At the top of a stacker's lift ram, one part turns the push of a 40 mm rod into the lift of two chains. The rod presses up with 22 kN. A 25 mm axle crosses its centreline 28 mm above the rod's end and carries a chain sheave on each side; the sheaves are 34 mm wide and centred 62 mm from the rod's axis. The axle must not turn, and the rod must not slip out when the ram is lowered. The cylinder's wiper comes within 26 mm below the rod's end, and the mast's top cover within 91 mm above it. A chain guard goes on top with two M5 screws 16 mm either side of the axis, and a measuring wire's M5 eye on the front, 46 mm above the rod's end. Yearly quantity: 200, for dry indoor use.

The force goes straight up from rod to axle, so a plain block is enough. I mill it from S355 and zinc plate it: 86 mm along the axle, 52 deep and 76 high.

The rod sits 20 mm deep in a 40.06 mm bore and pushes on its floor. Above that floor 15.5 mm of steel remain under the axle, and about 6 mm stand in front of the rod and behind it. The block's underside stays 6 mm off the wiper.

I make it 86 mm wide because the axle bends at the block's faces. Each sheave pulls 11 kN only 19 mm outside them, which is 209 Nm, or about 136 MPa in the axle. There are still 2 mm on each side for a spacer.

An M8 set screw from the top locks the axle and an M6 one from behind holds the rod. The guard and the wire's eye use tapped M5 holes.

The model, in build123d:

```python
"""Crosshead, drawn with the ram lowered: z = 0 is the floor and the rod's end is at z = 942; x runs along the axle, and the front faces -y."""

from math import acos, radians, sin, tan
from build123d import *

PITCH = {3: 0.5, 4: 0.7, 5: 0.8, 6: 1.0, 8: 1.25, 10: 1.5, 12: 1.75}
LEAD_IN = 0.5
NEAR, FAR = SIDES = (1, -1)
ROD_D = 40
ROD_Z, CROSSHEAD, CROSSHEAD_Z, SHEAVE_Z = (110, 942), (86, 52), (922, 998), 970
SHEAVE_BEARING = (25, 52, 15)
CHAIN_KEEPER = (31, 24, 3)
CHAIN_KEEPER_SCREW = 16


def path(points, closed=False):
    """Lines through (x, y) corners; a third number rounds that corner."""
    n, corners = len(points), []
    for i, p in enumerate(points):
        here = Vector(p[0], p[1])
        if len(p) < 3:
            corners.append([here])
            continue
        a, b = ((Vector(*points[k % n][:2]) - here).normalized() for k in (i - 1, i + 1))
        half = acos(a.dot(b)) / 2
        reach = p[2] / tan(half)
        corners.append([here + a * reach, here + (a + b).normalized() * (p[2] / sin(half) - p[2]), here + b * reach])
    edges = []
    for i, corner in enumerate(corners):
        if len(corner) == 3:
            edges.append(Edge.make_three_point_arc(*corner))
        if (closed or i < n - 1) and (corners[(i + 1) % n][0] - corner[-1]).length > 1e-6:
            edges.append(Edge.make_line(corner[-1], corners[(i + 1) % n][0]))
    return Wire(edges)


def outline(points):
    face = Face(path(points, closed=True))
    return face if face.normal_at().Z > 0 else -face


def level(z):
    return Plane.XY.offset(z)


def spot(at, out):
    """A place on a face, with z out of it and x level."""
    out = Vector(out)
    return Plane(at, x_dir=(1, 0, 0) if abs(out.Z) > 0.999 else Vector(0, 0, 1).cross(out), z_dir=out).location


def sunk(places, depth):
    return [place * Pos(0, 0, -depth) for place in places]


def turned(points, axis=Axis.Z):
    """Revolves (radius, height) corners about z, or (x, radius) corners about x."""
    with BuildPart(mode=Mode.PRIVATE) as body:
        revolve((Plane.XZ if axis == Axis.Z else Plane.XY) * outline(points), axis)
    return body.part


def bore(places, profile):
    tool = turned([(0, 0), *profile, (0, profile[-1][1])])
    with Locations(*places):
        add(tool, mode=Mode.SUBTRACT)


def drill(places, d, depth):
    bore(places, [(d / 2, 0), (d / 2, -depth)])


def tap_blind(places, size, depth, pitch=None):
    """The thread, and the tap drill's hole two pitches deeper."""
    pitch = pitch or PITCH[size]
    core, end = round(size - pitch + 0.001, 1) / 2, depth + 2 * pitch
    bore(places, [(size / 2, 0), (size / 2, -depth), (core, -depth), (core, -end), (0.01, -end - core / tan(radians(59)))])


UP, DOWN, FRONT, BACK = (0, 0, 1), (0, 0, -1), (0, -1, 0), (0, 1, 0)
SET_SCREWS = [spot((0, 0, CROSSHEAD_Z[1]), UP), spot((0, CROSSHEAD[1] / 2, CROSSHEAD_Z[0] + 10), BACK)]
WIRE_EYE = spot((0, -CROSSHEAD[1] / 2, SHEAVE_Z + 18), FRONT)
CHAIN_KEEPER_SCREWS = [Pos(s * CHAIN_KEEPER_SCREW, 0, CROSSHEAD_Z[1] + CHAIN_KEEPER[2]) for s in SIDES]

(w, d), (z0, z1) = CROSSHEAD, CROSSHEAD_Z
with BuildPart() as head:
    with BuildSketch(level(z0)):
        RectangleRounded(w, d, 4)
    extrude(amount=z1 - z0)
    r = ROD_D / 2 + 0.03
    bore([spot((0, 0, z0), DOWN)], [(r + LEAD_IN, 0), (r, -LEAD_IN), (r, z0 - ROD_Z[1])])
    drill([spot((w / 2, 0, SHEAVE_Z), (1, 0, 0))], SHEAVE_BEARING[0] + 0.02, w)
    drill(SET_SCREWS[:1], 8, z1 - SHEAVE_Z)
    drill(SET_SCREWS[1:], 6, d / 2)
    tap_blind([WIRE_EYE, *sunk(CHAIN_KEEPER_SCREWS, CHAIN_KEEPER[2])], 5, 10)

result = head.part
```
